This part carries the pivot of a robot vacuum's right wheel arm, stops the arm at the top of its travel and screens the tyre. The datum is on the floor under the axle, 110 mm from the robot's mid-plane; positions are outward, rearward, up. The 70 × 20 mm tyre is centred at 15, 0, 35 and drops 24 mm. A 5 mm pivot pin, 5.5 mm thick for its first 3 mm, runs outward at -60 rearward, 32 up, to the arm at 26 outward. The arm's finger touches its stop at 23 rearward, 66 up, from 26 to 34 outward, with up to 24 N. A spring pulls the arm rearward with 9 N, 27.5 outward. Chassis bosses at 32 up take 2.9 mm screws at (8, -73), (6.5, 46) and (18, 46) outward and rearward, and a 3 mm peg stands at (19, -47). A microswitch with holes 6.5 mm apart sits inboard at -20.4 rearward, 52 up. The chassis floor lies 25.5 up. The arm's motor, 24.4 mm thick, runs from 26 to -8 outward at -47 rearward, 55 up, and swings down to -39 rearward, 48 up as the wheel drops. Yearly need: 60,000.

Everything hangs on one 2 mm plate between the tyre and the robot's inside, injection moulded in ABS and drawn outward; side cores form the four upright holes for the screws and the chassis's peg. The tyre runs 3 mm from it. A curved guard, 2.2 mm thick, covers the tyre from behind to 34 degrees past the top.

The pivot sleeve is 25.7 mm long. Draft opens its bore from 5.2 mm at the arm to 5.7 mm at the plate, and the pin's 5.5 mm shoulder fills the wide end.

The stop is a shelf that reaches 34 mm out. With 24 N at 30 mm, its root sees 24 × 28 = 670 N mm. The 13.6 × 4.2 mm flange alone would carry that at 17 MPa, and a leg turned down at its rear edge stiffens it.

The spring pulls far outboard and tries to twist the sleeve. A web behind the sleeve therefore sits on the chassis's peg. Two feet take the three screws, and the switch gets a raised seat with its own moulded peg.

CAD program (CadQuery, mm):

```python
"""Right wheel housing. From the brief's datum, x points rearward, y up and z inboard; the left piece is drawn first, with z outward."""

import math
import cadquery as cq

WALL = 2
DRAFT = 0.6
SLOPE = math.tan(math.radians(DRAFT))
CLEAR = 3.2
SMALL_BOSS = 4.4
FLOOR = 25.5
WHEEL_D = 70
AXLE = (0, WHEEL_D / 2)
ARM_X, HOUSING_X = 136, 110
PIVOT = (-60, 32)
TAIL, TAIL_RADIUS, TAIL_THICK, SHELF = (23, 63.8), 2.2, 8, 4.2  # the arm's stop finger and what it meets
FEET, FOOT_Z = [(118, -73), (116.5, 46), (128, 46)], (32, 34.5)
FOOT_PEG = (129, -47)
DROP_SWITCH, DROP_SEAT = (-20.4, 52), 0.6
SWITCH_PINS = 6.5
SWITCH_PEG = 1.9
SWITCH_PILOT = 1.55


def polar(r, angle):
    return r * math.cos(math.radians(angle)), r * math.sin(math.radians(angle))


def at(point, z=0):
    return cq.Workplane("XY", origin=(*point, z))


def rect(x0, x1, y0, y1):
    return at(((x0 + x1) / 2, (y0 + y1) / 2)).rect(x1 - x0, y1 - y0)


def sector(r0, r1, start, end, centre):
    middle = (start + end) / 2
    return (
        at(centre)
        .moveTo(*polar(r1, start))
        .threePointArc(polar(r1, middle), polar(r1, end))
        .lineTo(*polar(r0, end))
        .threePointArc(polar(r0, middle), polar(r0, start))
        .close()
    )


FOOT_HOLES = [(y, x - HOUSING_X) for x, y in (*FEET, FOOT_PEG)]


def make_left_wheel_housing():
    """Mudguard, pivot sleeve and upper stop of a wheel arm.."""
    guard, reach = WHEEL_D / 2 + 5, ARM_X - HOUSING_X
    stop = TAIL[1] + TAIL_RADIUS - reach * SLOPE
    shelf = (
        cq.Workplane("XY")
        .moveTo(TAIL[0] - 3, stop)
        .lineTo(30.6 - 1, stop)
        .tangentArcPoint((30.6, stop - 1), relative=False)
        .lineTo(30.6, 57.4)
        .lineTo(33.6, 57.4)
        .lineTo(33.6, stop + SHELF - 2)
        .tangentArcPoint((33.6 - 2, stop + SHELF), relative=False)
        .lineTo(TAIL[0] - 3, stop + SHELF)
        .close()
    )
    screw = (DROP_SWITCH[0], DROP_SWITCH[1] + SWITCH_PINS / 2)
    peg = (DROP_SWITCH[0], DROP_SWITCH[1] - SWITCH_PINS / 2)

    housing = (
        at(AXLE).circle(guard).extrude(WALL)
        .intersect(rect(-23.5, 50, 30, 80).extrude(WALL))
        .union(rect(-78, 51, FLOOR + 0.5, FOOT_Z[1]).extrude(WALL))
        .union(rect(0, 33.6, 30, stop + SHELF).extrude(WALL))
        .union(sector(guard - WALL - 0.2, guard, -12, 124, AXLE).extrude(reach - 2.5, taper=DRAFT))
        .union(at(PIVOT).circle(10.4 / 2).extrude(reach - 0.3, taper=DRAFT))
        .union(rect(-78, PIVOT[0] - 3, *FOOT_Z).extrude(13, taper=DRAFT))
        # braces the sleeve against the wheel spring, on the chassis's peg
        .union(rect(PIVOT[0] + 3, FOOT_PEG[1] + 7, *FOOT_Z).extrude(reach - 2.5, taper=DRAFT))
        .union(rect(guard - 1, 51, *FOOT_Z).extrude(22.5, taper=DRAFT))
        .union(shelf.extrude(reach + TAIL_THICK, taper=DRAFT))
    )

    # Seat of the wheel's switch
    housing = (
        housing
        .union(at(DROP_SWITCH).slot2D(SWITCH_PINS + SMALL_BOSS, SMALL_BOSS, 90).extrude(-DROP_SEAT))
        .union(at(peg, -DROP_SEAT).circle(SWITCH_PEG / 2).extrude(-4))
        .union(at(screw, WALL).circle(SMALL_BOSS / 2).extrude(WALL - 0.2))
        .cut(at(screw, -DROP_SEAT).circle(SWITCH_PILOT / 2).extrude(2 * WALL + DROP_SEAT))
    )

    sleeve_bore = at(PIVOT).circle(5.2 / 2 + reach * SLOPE).extrude(reach, taper=DRAFT)
    foot_holes = (
        cq.Workplane("XZ", origin=(0, FOOT_Z[0] - 1, 0))
        .pushPoints(FOOT_HOLES)
        .circle(CLEAR / 2)
        .extrude(-(FOOT_Z[1] - FOOT_Z[0] + 2))
    )
    return housing.cut(sleeve_bore).cut(foot_holes)


result = make_left_wheel_housing().mirror("XY")
```
